Two side plates hang a slit valve's air cylinder from its bonnet and guide the stem's rollers. Design the left one, 300 a year. "Out" is from the valve's axis, "down" from the bonnet's underside, ± front to back.

- Bonnet: M8 threads 62 out at ±25, with 14.8 mm washers; 8 mm dowel 62 out at 0.
- Cylinder: side face 37 out, 147 to 176 down; M6 threads at ±22, 153.5 and 168.5 down; 8 mm dowel at 0, 168.5 down.
- Roller: 24 mm, reaching 48.3 out with its pin; its axis travels from 81 to 21 down.
- Hardened roller stop: 42 wide, 34 high, 12 thick, just under the bonnet; M4 screws at ±14, 7 down.
- Shut, the roller pushes back with 3.8 kN and the cylinder forward with 1.92 kN at 165 down.
- Guide pads slide 37 out at ±20, 47 to 112 down.
- Two M10 x 19 ball plungers at ±22, 137 down, mouths 34.7 out.
- Keep it light and within 70 mm front to back.

Roller, stop, cylinder and plungers all take their position from this plate, so I mill it in one piece from 6061-T6, which keeps it light.

The plate is 17 mm thick and 65 deep. The roller runs in a groove 24.1 mm wide and 12 deep, which clears its pin by 0.7 mm and leaves 5 mm of wall. Flat faces remain beside the groove for the pads.

At the top the groove opens into a pocket for the hardened stop, with 6.5 mm corners that a cutter can reach. This is the weakest section. The cylinder's push bends it at the roller's axis: 1,920 x 144 / 9,690 = 29 MPa, which is low for this alloy.

The foot is 15 mm thick and reaches 34 mm out from the inner face. With the wall at 17 mm, the M8 washers clear it by 0.6 mm. The same 17 mm is threaded right through for the plungers, whose tails then end just inside the outer face. The M6 heads sit in counterbores.

CAD program (CadQuery, mm):

```python
"""Left plate."""

import cadquery as cq

PITCH = {3: 0.5, 4: 0.7, 5: 0.8, 6: 1, 8: 1.25, 10: 1.5}
TAP_DRILL = {3: 2.5, 4: 3.3, 5: 4.2, 6: 5, 8: 6.8, 10: 8.5}
CLEAR = {3: 3.4, 4: 4.5, 5: 5.5, 6: 6.6, 8: 9}
COUNTERBORE = {4: 8, 6: 11}
DEPTH = 65
BONNET_Z = 304
INNER_W, PLATE_T, PLATE_Z, PLATE_CHAMFER, CHAMFER_H = 74, 17, 128, 1, 150
PLATE_H = BONNET_Z - PLATE_Z
FOOT_W = 34
FOOT_T = 15
FOOT_SCREW = (62, 25)
NECK_SCREWS = [(y, z) for y in (-22, 22) for z in (7.5, 22.5)]
NECK_SINK = 6.5
DOWEL_D, DOWEL_L, NECK_DOWEL_Z = 8, 20, 7.5  # ISO 8735; they locate each plate on the bonnet and on the cylinder
STROKE = 73
PIVOT_Z = 283
ROLLER_D = 24
TRACK_W, TRACK_DEPTH, TRACK_Z = ROLLER_D + 0.1, 12, 155
CRADLE_W = 42
CRADLE_L = 34
CRADLE_R = 6.5
CRADLE_SCREWS = [(14, -14), (14, 14)]
CRADLE_THREAD = 10
SEAT_T = 7
SEAT_Z = 231
PLUNGER_D = 10
PLUNGER_YS = (-22, 22)
PLUNGER_Z = SEAT_Z + SEAT_T - STROKE + 2


def block(x, z0, z1):
    """A block across the whole depth, from x = 0."""
    return cq.Workplane("XY", origin=(0, 0, z0)).box(x, DEPTH, z1 - z0, centered=(False, True, False))


def bore(x, points, d, depth):
    """Cutters that go from x towards +x, at (y, z) points."""
    return cq.Workplane("YZ", origin=(x, 0, 0)).pushPoints(points).circle(d / 2).extrude(depth)


def tapped(x, points, size, thread):
    """A blind thread, drilled two pitches deeper."""
    return bore(x, points, size, thread).union(bore(x, points, TAP_DRILL[size], thread + 2 * PITCH[size]))


def reamed(x, points, d, depth):
    """A blind H7 hole, drilled 1 deeper."""
    return bore(x, points, d, depth).union(bore(x, points, d - 0.2, depth + 1))


def side_plate():
    """The inner face lies on x = 0 and the foot points to +x; z counts up from the lower end, 176 below the bonnet's underside."""
    # chamfers that run out short of the foot
    lower = block(PLATE_T, 0, CHAMFER_H).faces(">X").edges("not >Z").chamfer(PLATE_CHAMFER)
    upper = block(PLATE_T, CHAMFER_H, PLATE_H)
    for side in (-1, 1):
        runout = cq.Solid.makeCone(
            2 * PLATE_CHAMFER,
            0,
            2 * PLATE_CHAMFER,
            pnt=cq.Vector(PLATE_T, side * (DEPTH / 2 + PLATE_CHAMFER), CHAMFER_H),
            dir=cq.Vector(-1, 0, 0),
        )
        upper = upper.cut(cq.Workplane(obj=runout))
    plate = lower.union(upper).union(block(FOOT_W, PLATE_H - FOOT_T, PLATE_H))

    track = (
        cq.Workplane("YZ")
        .center(0, (PIVOT_Z + TRACK_Z) / 2 - PLATE_Z)
        .slot2D(PIVOT_Z - TRACK_Z + ROLLER_D, TRACK_W, 90)
        .extrude(TRACK_DEPTH)
    )
    cradle = (
        cq.Workplane("YZ")
        .center(0, PLATE_H)
        .rect(CRADLE_W, 2 * CRADLE_L)
        .extrude(TRACK_DEPTH)
        .edges("|X")
        .fillet(CRADLE_R)
    )
    plate = plate.cut(track.union(cradle))

    cradle_screws = [(y, PIVOT_Z - PLATE_Z + up) for up, y in CRADLE_SCREWS]
    plate = plate.cut(tapped(TRACK_DEPTH, cradle_screws, 4, CRADLE_THREAD))
    plate = (
        plate.copyWorkplane(cq.Workplane("YZ", origin=(PLATE_T, 0, 0)))
        .pushPoints(NECK_SCREWS)
        .cboreHole(CLEAR[6], COUNTERBORE[6], NECK_SINK)
    )
    foot_x = FOOT_SCREW[0] - INNER_W / 2
    plate = (
        plate.copyWorkplane(cq.Workplane("XY", origin=(0, 0, PLATE_H)))
        .pushPoints([(foot_x, side * FOOT_SCREW[1]) for side in (-1, 1)])
        .hole(CLEAR[8], FOOT_T)
    )
    plate = (
        plate.copyWorkplane(cq.Workplane("XY", origin=(0, 0, PLATE_H)))
        .pushPoints([(foot_x, 0)])
        .hole(DOWEL_D, FOOT_T)
    )
    return plate.cut(reamed(0, [(0, NECK_DOWEL_Z)], DOWEL_D, DOWEL_L / 2 + 0.5))


plungers = bore(0, [(y, PLUNGER_Z - PLATE_Z) for y in PLUNGER_YS], PLUNGER_D, PLATE_T)

result = side_plate().cut(plungers)
```
